This is the last link of a gripper finger: it carries the gripping face and keeps it parallel while two links swing it in and out. The links end in forks 17.4 mm wide with Ø4 pins; with the inner pin as datum, the outer one lies 17.8 mm away from the work and 6.5 mm lower, and the fork floors lie 14 mm from the inner pin and 12 mm from the outer one. A fingertip plate, 30 × 17 mm, must stand upright from 10 to 40 mm above the datum, with its back 2.8 mm from the datum toward the work and M3 threads at 17 and 33 mm. The grip presses with up to 100 N, at worst on the plate's far end. The gripper is rated IP40 and is used in the dry, and 5,000 of these are needed each year.

Two pivots and a flat seat in one plane make a profile of constant width, which can be milled round its outline from 6061 flat bar.

The width of 17 mm leaves 0.2 mm on each side in the forks and backs the fingertip plate fully. The pins are held by the links and turn here, so both holes are reamed to Ø4.03.

Above the pivots the finger narrows to a post 5 mm thick, to reach into tight places. With 100 N at its end the moment 30 mm below is 3 N m, and on a 17 × 5 mm section that is 42 MPa, far below what 6061 bears; the end gives by under 0.1 mm. A sloping back leads the post down to the outer pivot, which takes the sideways force. Corner radii of 3 to 5 mm ease the outline. Two Ø3.4 holes through the post let the plate be screwed on from behind, so the gripping side stays free of heads.

The model, in build123d:

```python
"""Finger. The origin is on the inner pin's axis, at mid-width; x points away from the work, y up, and z along the pins."""

import math
from functools import cache
from build123d import *

RUN = 0.06
CLEAR = {2: 2.4, 2.5: 2.9, 3: 3.4, 4: 4.5, 5: 5.5, 6: 6.6}
MODULE = 1
SECTOR_TEETH = 50
WORM_D = 11
KNUCKLE = ((MODULE * SECTOR_TEETH + WORM_D) / 2, 48.5)  # x and height in the gripper of the outer link's lower pivot, not of the finger's own
INNER_PIVOT = (12.7, 55)
LINK = 57
FINGER_WIDE, FINGER_END, TIP, TIP_LENGTH, TIP_SCREWS, RUBBER, GRIP_GAP = 17, 40, 3.42, 30, 16, 1.5, 10
LINK_PIN_D = 4
DOWN = (Align.CENTER, Align.CENTER, Align.MAX)


def corners(points):
    """A closed outline as (point, arc centre or None). A third number breaks a corner: a chamfer, or a radius if negative."""
    out = []
    for before, (x, y, *size), after in zip(points[-1:] + points[:-1], points, points[1:] + points[:1]):
        if not size:
            out.append(((x, y), None))
            continue
        p = Vector(x, y)
        a, b = (Vector(*before[:2]) - p).normalized(), (Vector(*after[:2]) - p).normalized()
        half = math.acos(a.dot(b)) / 2
        leg = size[0] if size[0] > 0 else -size[0] / math.tan(half)
        centre = None if size[0] > 0 else tuple(p + (a + b).normalized() * (leg / math.cos(half)))[:2]
        out += [(tuple(p + a * leg)[:2], None), (tuple(p + b * leg)[:2], centre)]
    return out


def outline(points, plane=Plane.XY):
    """The face inside such an outline."""
    path, edges = corners(points), []
    for (a, _), (b, centre) in zip(path[-1:] + path[:-1], path):
        a, b = Vector(a), Vector(b)
        if centre:
            c = Vector(centre)
            edges.append(Edge.make_three_point_arc(a, c + ((a + b) / 2 - c).normalized() * (a - c).length, b))
        else:
            edges.append(Edge.make_line(a, b))
    face = Face(Wire(edges))
    return plane * (face if face.normal_at().Z > 0 else -face)


def drill(places, d, depth, above=0):
    """Holes that go down from each place, in the part being built."""
    with Locations([place * Pos(0, 0, above) for place in places]):
        Cylinder(d / 2, depth + above, align=DOWN, mode=Mode.SUBTRACT)


OUTER_TIP, INNER_TIP = Vector(KNUCKLE) + (0, LINK), Vector(INNER_PIVOT) + (0, LINK)
TIP_SEAT, FINGER_POST = GRIP_GAP / 2 + RUBBER + TIP - INNER_PIVOT[0], 5  # from the finger's inner pivot
TIP_HOLES = [Pos(TIP_SEAT + FINGER_POST, FINGER_END - TIP_LENGTH / 2 + way * TIP_SCREWS / 2) * Rot(0, 90, 0) for way in (-1, 1)]


def finger_outline():
    back = TIP_SEAT + FINGER_POST
    return [(-5.5, -3.8, -5), (21, -13.5, -5), (26, -3.5, -5), (back, 10, -4), (back, FINGER_END, -3), (TIP_SEAT, FINGER_END), (TIP_SEAT, 8, -3.5), (-5.5, 2, -4)]


@cache
def make_finger():
    with BuildPart() as finger:
        extrude(outline(finger_outline()), FINGER_WIDE / 2, both=True)
        with Locations((0, 0), OUTER_TIP - INNER_TIP):
            Hole((LINK_PIN_D + RUN / 2) / 2)
        drill(TIP_HOLES, CLEAR[3], FINGER_POST)
    return finger.part


result = make_finger()
```
